Design the two-tined fork that slides under trays on a small indoor robot. Datum: the tilt axis, 33.5 mm above the ground, −y forward.

The fork bolts to a flat bracket face at y −34, 27 mm high and about 45 mm wide. That face has M3 clearance holes on a 17 mm square round a 12 mm hole, and four smaller holes on 39 x 20 mm, all centred on the axis height. It tilts from 2.5 degrees down, where the tips should almost touch the floor, to upright.

Trays are 180 mm deep, with 110 mm clear between their runners and 18 mm clear beneath. They weigh up to 0.5 kg loaded. Students will also press on one tip until the robot's back lifts, which takes 17 N about 240 mm ahead of the axis. Dry rooms; ten a year.

One sheet with a single bend does the job: 5052 aluminium, laser cut, both tines folded forward in one stroke, then painted.

Thickness comes from the press on one tip. At the heel, 17 N x 203 mm = 3,450 N mm. A 26 mm wide tine 3 mm thick sees 88 MPa against a yield of about 193. At 2 mm it would see 199, just past yield.

The tines are 212 mm long for the 180 mm tray, and 100 mm wide overall in the 110 mm gap. Their underside lies 22 mm below the axis. Tilted 2.5 degrees down, the tips end about 0.7 mm off the floor, and the upper face at the heel is 13 mm high, so the tray's 18 mm clears it.

The back plate is 37 mm high and stops the tray sliding toward the robot. Tips are rounded at 9 mm and the plate's upper corners at 8 mm. The holes repeat the bracket's pattern.

CAD program (OpenSCAD, mm):

```openscad
// Fork.

$fn = 96;
eps = 0.01;

M3_CLEAR = 3.4;
BRACKET_REACH = 34;
FORK_T = 3;
FORK_R = 3;
FORK_W = 100;
FORK_HALF = 15;
FORK_DROP = 22;
FORK_CORNER = 8;
TINE_W = 26;
TINE_L = 212;
TINE_R = 9;
FORK_EYE = 12;
FORK_SCREWS = [for (x = [-8.5, 8.5], z = [-8.5, 8.5]) [x, z]];
FORK_SPARE = [for (x = [-19.5, 19.5], z = [-10, 10]) [x, z]];

front = -BRACKET_REACH - FORK_T;
tine = FORK_T - FORK_DROP;

// Extrudes a profile of y and z along x, to both sides of the middle.
module across(width) {
    rotate([90, 0, 90])
        linear_extrude(width, center = true)
            children();
}

// Cuts through the upright plate with a profile of x and z.
module through_plate() {
    translate([0, front + FORK_T + eps, 0])
        rotate([90, 0, 0])
            linear_extrude(FORK_T + 2 * eps)
                children();
}

// A quarter bend about the heel's centre, from the tines up to the plate.
function bend(r) = [
    for (i = [0 : 24])
        let (a = -90 + i * 90 / 24)
        [front - FORK_R + r * cos(a), tine + FORK_R + r * sin(a)]
];

function reversed(points) = [for (i = [len(points) - 1 : -1 : 0]) points[i]];

// The section of the bent strip.
module section() {
    polygon(concat(
        [[front - TINE_L, tine]],
        bend(FORK_R),
        [[front, FORK_HALF], [front + FORK_T, FORK_HALF]],
        reversed(bend(FORK_R + FORK_T)),
        [[front - TINE_L, tine - FORK_T]]
    ));
}

// The waste outside a rounded corner at the origin, with the part towards +x and +y.
module corner(r) {
    difference() {
        translate([-eps, -eps])
            square(r + eps);
        translate([r, r])
            circle(r);
    }
}

module fork() {
    difference() {
        // The heel has a bend radius
        across(FORK_W)
            section();

        // Gap between the tines
        translate([-FORK_W / 2 + TINE_W, -2 * TINE_L, -FORK_HALF - FORK_DROP])
            cube([FORK_W - 2 * TINE_W, 4 * TINE_L, FORK_DROP]);

        // Rounded tine ends
        for (side = [0, 1])
            mirror([side, 0, 0])
                translate([0, front - TINE_L, tine - FORK_T - eps])
                    linear_extrude(FORK_T + 2 * eps) {
                        translate([FORK_W / 2 - TINE_W, 0])
                            corner(TINE_R);
                        translate([FORK_W / 2, 0])
                            mirror([1, 0])
                                corner(TINE_R);
                    }

        // Rounded top corners
        through_plate()
            for (side = [0, 1])
                mirror([side, 0])
                    translate([FORK_W / 2, FORK_HALF])
                        rotate(180)
                            corner(FORK_CORNER);

        // Eye and screw holes
        through_plate() {
            circle(d = FORK_EYE);
            for (p = concat(FORK_SCREWS, FORK_SPARE))
                translate(p)
                    circle(d = M3_CLEAR);
        }
    }
}

fork();
```
